The head of our block-built robot tilts on a cross-shaped axle, 4.7 mm over the tips with arms 1.8 mm thick. The axle itself must not turn. Two brackets hold it, one on each side, 100,000 a year in all.

Datum is the axle, with y to the back and z up:
- The bracket stands between a bush, whose face is 11.9 mm from the robot's middle, and a frame, whose inner face is 20.3 mm from it.
- Two pins come sideways through the frame at z = -8, y = -16 and y = 0.
- At that height the frame's window runs from y = -20.3 to 4.3.
- A cover is pinned on from the front at z = 8, 16 mm from the robot's middle, its pin pointing along y with the collar at y = -4.

Pins have 4.8 mm shanks. When the head is forced round, the axle twists with 0.13 N m, shared by both brackets.

Each bracket must stop 0.065 N m. Two pins 16 mm apart take that with 4 N each, so the foot lies along the frame and a post rises from its rear end: an L of 7.4 mm bars, 7.8 mm thick. It fits the gap with 0.2 mm to the bush and 0.4 mm to the frame.

The axle sits in a cross-shaped hole in the middle of the post. The hole clears it by 0.04 mm at mid-depth and, with its draft, by 0.12 mm at the faces, except for two short lands halfway through that grip two of its tips, so the axle neither rattles nor needs great force. Above it, the post ends in a square head with a pin hole from the front for the cover.

Injection-moulded ABS is stiff and tough enough. The foot's holes and the cross hole draw with the mould, and the cover's hole takes one slide. The part is alike on both faces, so it fits left and right.

The part in CadQuery (millimetres):

```python
"""Neck bracket. Holds the neck's axle fast, and carries the cover.

The origin lies on the axle, in the middle of the thickness. Here x points to the back (the brief's y), y points up (the brief's z) and z runs along the axle.
"""

import math
import cadquery as cq

PITCH = 8
HALF = PITCH / 2
PLAY = 0.2  # between neighbouring pieces, and of an axle in its hole
CLUTCH = 0.04  # interference of what is solid: studs, bars and axles; the system's moulds hold these faces to 0.01
DRAFT = 1
HOLE = 4.9
RECESS, RECESS_DEPTH = 6.2, 0.8
BEAM_W, BEAM_T = 7.4, 7.8
AXLE, AXLE_ARM, AXLE_PLAY, AXLE_LAND = HOLE - PLAY, 1.8, 0.04, 0.7


def tan(degrees):
    return math.tan(math.radians(degrees))


def lathed(profile):
    """A round body about Z from its half section: (radius, z)."""
    return cq.Workplane("XZ").polyline(profile).close().revolve(360, (0, 0, 0), (0, 1, 0))


def pin_hole(far_recess=True):
    """The system's hole along z, with a recess for a pin's collar or lip and a lead-in at each end."""
    r, floor = HOLE / 2, BEAM_T / 2 - RECESS_DEPTH
    mouth = [(r, floor - 0.2), (r + 0.1, floor), (RECESS / 2 - 0.1, floor), (RECESS / 2 + 0.03, floor + 1.3), (0, floor + 1.3)]
    far = [(a, -z) for a, z in reversed(mouth)] if far_recess else [(0, -floor - 0.05), (r, -floor - 0.05)]
    return lathed(far + mouth)


def axle_socket(depth, land):
    """A cross hole from its floor at z = 0. It clears the axle, but for two lands that grip the tips on the y axis."""
    grip, ramp = (AXLE - CLUTCH) / 2, 0.9
    radius, arm, height = (AXLE + AXLE_PLAY) / 2, AXLE_ARM + AXLE_PLAY, depth + 0.02
    # a round core, less the four drafted corners between the arms
    corners = cq.Sketch().rarray(arm + HALF, arm + HALF, 2, 2).rect(HALF, HALF).reset().vertices().fillet(0.3)
    lands = [(-grip, 0), (grip, 0), (grip, land), (grip + 0.2, land + ramp), (HALF, land + ramp), (HALF, PITCH + 1), (-HALF, PITCH + 1), (-HALF, land + ramp), (-grip - 0.2, land + ramp), (-grip, land)]
    return (
        lathed([(0, 0), (radius, 0), (radius + height * tan(0.6), height), (0, height)])
        .cut(cq.Workplane("XY").placeSketch(corners).extrude(height, taper=0.6))
        .intersect(cq.Workplane("YZ").polyline(lands).close().extrude(HALF, both=True))
        .union(lathed([(0, depth - 1.3), (1.3, depth - 1.3), (1.8, depth + 0.02), (0, depth + 0.02)]))  # lead-in
    )


def axle_hole(length=BEAM_T):
    """A cross hole right through, along z about its middle."""
    return axle_socket(length / 2, AXLE_LAND).mirror("XY", union=True)


def cross_hole_coring():
    """About the cross hole along x: the pockets that leave its tube in view, and the far recess, which is open along the pull."""
    tube = cq.Workplane("YZ", origin=(0, PITCH, 0)).circle(3.45).extrude(HALF, both=True)
    pocket = (
        cq.Workplane("XY", origin=(0, PITCH, -BEAM_T / 2 - 0.2))
        .rect(3.6, 5.6)
        .extrude(1.4, taper=DRAFT)
        .cut(tube)
        .mirror("XY", union=True)
    )
    lean = 2 * HALF * tan(DRAFT)
    recess = (
        cq.Workplane("XY", origin=(BEAM_T / 2 - RECESS_DEPTH + 0.5, PITCH, -HALF))
        .rect(1 + lean, RECESS - PLAY + lean)
        .extrude(HALF, taper=DRAFT)
        .mirror("XY", union=True)
    )
    return pocket, recess


# The two bars, parted in their middle
w, top = BEAM_W / 2, PITCH + BEAM_T / 2
foot = (
    cq.Workplane("XY")
    .center(-PITCH, -PITCH)
    .slot2D(2 * PITCH + BEAM_W, BEAM_W)
    .extrude(BEAM_T / 2, both=True, taper=DRAFT)
)
upright = (
    cq.Workplane("XY")
    .moveTo(-w, -PITCH)
    .threePointArc((0, -PITCH - w), (w, -PITCH))
    .lineTo(w, top - 0.4)
    .tangentArcPoint((w - 0.4, top), relative=False)
    .lineTo(-w + 0.4, top)  # an end that holds a cross hole is square
    .tangentArcPoint((-w, top - 0.4), relative=False)
    .close()
    .extrude(BEAM_T / 2, both=True, taper=DRAFT)
)
part = upright.union(foot)

for x in (-16, -8, 0):
    part = part.cut(pin_hole().translate((x, -PITCH, 0)))

for coring in cross_hole_coring():
    part = part.cut(coring)
part = part.cut(pin_hole(False).rotate((0, 0, 0), (0, 1, 0), -90).translate((0, PITCH, 0)))

result = part.cut(axle_hole())
```
